- Levelling screw for a beam that carries LED cabinets. Heights are from the face where it rests on its plastic foot.
- It runs in an M24 × 2 block, 35 mm high, which starts 12 above the beam's underside.
- That underside must move between 6 and 36 mm, with a positive stop at 6 and full thread at 36.
- The hole in the beam's floor is 25 mm.
- With the beam fully down, the ceiling inside it is at 96.
- Turned from above by a 6 mm hexagon key, or from the side by a 32 mm spanner under load.
- 345 N down and about 5 N m; it must not unwind by itself.
- The foot must stay rigid on it, in turning and in lifting.
- Rain and grit. 2,000 a year.

With the underside at 36, the block reaches up to 36 + 12 + 35 = 83 mm. I make the spindle 86 tall, so the thread is still full there, and 10 mm stays free under the ceiling when the beam is down.

Starting from hexagon bar, 31.75 across flats, gives the spanner its grip without milling. With the beam fully down, only 6 mm is open between the foot and the beam. An ordinary 32 mm spanner, about 12 mm thick, doesn't go in there, so the crew needs a thin one, 5 mm at most; for 5 N m that is strong enough. The hexagon is 6 high and wider than the 25 mm hole, so it is also the stop. The bar is free-cutting steel, turned, threaded and zinc plated. A lead angle of 1.6° makes the thread hold by itself.

The top has a broached socket, 6.1 across flats and 9 deep, over a drilled hole that gives the broach's chips somewhere to go. Below the hexagon an 18 mm tail is knurled against turning and grooved against pulling out, for the foot to be moulded round it. A solid M24 is heavier than 345 N requires; I accept that for stiffness against knocks.

The model, in FreeCAD:

```python
"""Spindle. A solid M24 x 2 levelling screw. Its origin is the face of the hexagon that bears on the plastic foot."""

import math
import FreeCAD as App
import Part
from FreeCAD import Vector

DRILL_POINT = 140
EDGE = 1
SPINDLE_D = 24
SPINDLE_TOP, SPINDLE_CHAMFER, NECK_D, NECK_W = 86, 1.5, 21, 4  # height above the foot, and the thread's relief
HEX_AF, HEX_H = 31.75, 6  # stock hexagon bar, for an ISO 691 spanner of 32 mm
SOCKET_AF, SOCKET_L, SOCKET_DRILLED = 6.1, 9, 12  # socket for an ISO 2936 key of 6 mm
ANCHOR_D, ANCHOR_L, ANCHOR_GROOVE, ANCHOR_END = 16, 18, 13, 3  # knurled and grooved tail, moulded into the foot
NECK_TOP = HEX_H + NECK_W
HEX_CORNERS = HEX_AF / math.cos(math.radians(30))


def tan(degrees):
    return math.tan(math.radians(degrees))


def point_length(diameter):
    """Length of a drill's point."""
    return diameter / 2 / tan(DRILL_POINT / 2)


def turned(corners):
    """A solid of revolution about Z, from corners (radius, z)."""
    points = [Vector(x, 0, z) for x, z in corners]
    face = Part.Face(Part.makePolygon(points + points[:1]))
    return face.revolve(Vector(0, 0, 0), Vector(0, 0, 1), 360)


def hexagon(radius, z, height):
    """A hexagonal bar upwards from z, with a corner on +X."""
    points = [Vector(radius * math.cos(math.radians(a)), radius * math.sin(math.radians(a)), z)
              for a in range(0, 360, 60)]
    return Part.Face(Part.makePolygon(points + points[:1])).extrude(Vector(0, 0, height))


r, neck, corner, anchor, groove = SPINDLE_D / 2, NECK_D / 2, HEX_CORNERS / 2, ANCHOR_D / 2, ANCHOR_GROOVE / 2
groove_z = ANCHOR_END - ANCHOR_L
spindle = turned([
    (0, -ANCHOR_L), (anchor - EDGE, -ANCHOR_L), (anchor, EDGE - ANCHOR_L), (anchor, groove_z), (groove, groove_z),
    (groove, groove_z + NECK_W), (anchor, groove_z + NECK_W), (anchor, 0), (corner + EDGE, 0), (corner + EDGE, HEX_H - EDGE - SPINDLE_CHAMFER),
    (corner - SPINDLE_CHAMFER, HEX_H), (neck, HEX_H), (neck, NECK_TOP), (r, NECK_TOP), (r, SPINDLE_TOP - SPINDLE_CHAMFER),
    (r - SPINDLE_CHAMFER, SPINDLE_TOP), (0, SPINDLE_TOP)])
# the seam goes to the middle of a flat, so that it splits no chamfer at the hexagon's corners
spindle = spindle.rotated(Vector(0, 0, 0), Vector(0, 0, 1), 30)
spindle = spindle.common(hexagon(corner, -SPINDLE_TOP, 2 * SPINDLE_TOP))

# drilled hole with a chamfered mouth and a pointed end
socket = SOCKET_AF / 2
drilled_z = SPINDLE_TOP - SOCKET_DRILLED
spindle = spindle.cut(turned([
    (0, drilled_z - point_length(SOCKET_AF)), (socket, drilled_z), (socket, SPINDLE_TOP - EDGE),
    (socket + EDGE, SPINDLE_TOP), (0, SPINDLE_TOP)]))
spindle = spindle.cut(hexagon(socket / math.cos(math.radians(30)), SPINDLE_TOP - SOCKET_L, SOCKET_L))

result = spindle.removeSplitter()
Part.show(result)
```
